A rope hoist has a side plate at each end, and each needs a cover: one over the motor, one over the mains electronics.

Put z = 0 on the plate's rim, outward positive. The cover may stand on the rim over 250 x 294 mm, with 60 mm corners. Inside it a spigot of 243 x 287 mm stands 14 mm high, with an M4 thread in the middle of each of its four sides, at z = 7.

The motor reaches z = 288, where it is 90 mm round, 12 mm in front of centre and 45 above. At the other end an upright sheet, 240 mm high on the centre line, reaches z = 269.

A fan moves 64 m³/h in at the electronics' end and out at the motor's. Dust and dropped objects must not fall in, and the cover must not feed a fire. 300 a year in all; the money for tooling is short.

300 a year repay one mould but not two, so one shape serves both ends. Its vents are in the underside. Turned about the vertical for the other end, they still face down, and nothing falls in.

ABS V0 puts itself out. The wall is 3 mm throughout. The outside is 294 mm deep, which leaves 3 mm beyond the motor.

The first 18 mm form a nearly straight collar, with about 1° of draft, which fits over the spigot with 0.5 mm of play a side at the rim and, because of the draft, 0.27 mm at the spigot's outer end. From there the sides taper by 2° so that the deep box leaves its mould. The end has a 22 mm edge radius.

Two rows of fourteen slots, each 54 x 5 mm, open 74 cm², so 64 m³/h pass at about 2.4 m/s. They need one slide in the mould. The four 4.5 mm screw holes are drilled afterwards, which saves further slides.

The model, in CadQuery:

```python
"""Hoist cover."""

import cadquery as cq

HOIST_W = 250
HOIST_H = 294
HOIST_R = 60
HOIST_END = 380
RING_HALF = 80
PLATE_RIM = 6
COVER_WALL = 3
COVER_Z = RING_HALF + PLATE_RIM
COVER_L, COVER_COLLAR, COVER_COLLAR_TAPER, COVER_TAPER, COVER_EDGE = HOIST_END - COVER_Z, 18, 0.3, 10, 22
COVER_SCREW_Z, VENT_SLOTS, VENT_PITCH, VENT_W, VENT_L, VENT_Z = 7, 14, 10, 5, 54, 195  # the air enters under the controls and leaves under the motor


def cover_section(inset, z):
    return (
        cq.Sketch()
        .rect(HOIST_W - 2 * inset, HOIST_H - 2 * inset)
        .vertices()
        .fillet(HOIST_R - inset)
        .reset()
        .moved(cq.Location(cq.Vector(0, 0, z)))
    )


def cover_body(wall):
    return (
        cq.Workplane("XY")
        .placeSketch(
            cover_section(wall, 0),
            cover_section(wall + COVER_COLLAR_TAPER, COVER_COLLAR),
            cover_section(wall + COVER_TAPER, COVER_L - wall),
        )
        .loft(ruled=True)
        .faces(">Z")
        .edges()
        .fillet(COVER_EDGE - wall)
    )


def cover_moulding():
    outside, room = cover_body(0), cover_body(COVER_WALL)
    vents = (
        cq.Workplane("XZ", origin=(0, -HOIST_H / 2, VENT_Z))
        .rarray(VENT_L + 14, VENT_PITCH, 2, VENT_SLOTS)
        .slot2D(VENT_L, VENT_W)
        .extrude(-2 * COVER_TAPER)
    )
    return outside.cut(room).cut(vents)


moulding = cover_moulding()
screws_x = cq.Workplane("YZ", origin=(0, 0, COVER_SCREW_Z)).circle(4.5 / 2).extrude(HOIST_W / 2, both=True)
screws_y = cq.Workplane("XZ", origin=(0, 0, COVER_SCREW_Z)).circle(4.5 / 2).extrude(HOIST_H / 2, both=True)
cover = moulding.cut(screws_x).cut(screws_y)

result = cover
```
